Behind a lift-off door in each side of a patrol robot lie the battery and its plugs. The bay is open below, so the seal round the door need only keep driving rain and rattle out. The opening in the painted aluminium skin is 148 × 242 mm with 6 mm corners. The flat door, 160 × 254 mm, lies over it on the same centre, and a hook and one latch hold it 2 mm off the skin. Below the opening the skin stays flat only to 131 mm from that centre, where it folds inward. We fit 200 a year.

One hook and one latch cannot press hard, so the seal has to be soft. I use closed-cell EPDM foam, 3 mm thick, which the 2 mm gap squeezes by a third. It is cut from sheet in one piece, so no corner has a joint that could leak.

The inner edge follows the opening, 148 × 242 mm. The door overlaps this by only 6 mm, and a strip that narrow would be hard to stick down straight. At the sides and top I therefore make the frame 14 mm wide; the outer 8 mm only adds adhesive area.

Below, there is no room for that. The frame is 8 mm wide there and ends 129 mm under the centre, 2 mm above the fold, so that its edge does not lift off a curve. The outer corners have an 18 mm radius. The adhesive side goes on the skin, and the door lifts away clean.

CAD program (FreeCAD, mm):

```python
"""Bay seal. The origin lies in the plane of the skin's outer face, 243 mm (BAY_Z) below the centre of the opening; x runs across, y up and z out toward the door."""

import FreeCAD as App
import Part
from FreeCAD import Vector

FOAM = 3
BAY_DOOR = (160, 254)
BAY_OPENING = (148, 242)
BAY_Z = 243


def slab(width, height, z0, z1, point, radius):
    """Rectangular block or window, with rounded corners."""
    x, y = point
    block = Part.makeBox(width, height, z1 - z0, Vector(x - width / 2, y - height / 2, z0))
    corners = [e for e in block.Edges if abs(e.Vertexes[0].Z - e.Vertexes[1].Z) > 0.001]
    return block.makeFillet(radius, corners)


seal = slab(BAY_DOOR[0] + 16, BAY_DOOR[1] + 10, 0, FOAM, (0, BAY_Z + 3), 18)
seal = seal.cut(slab(*BAY_OPENING, 0, FOAM, (0, BAY_Z), 6))

result = seal
Part.show(result)
```
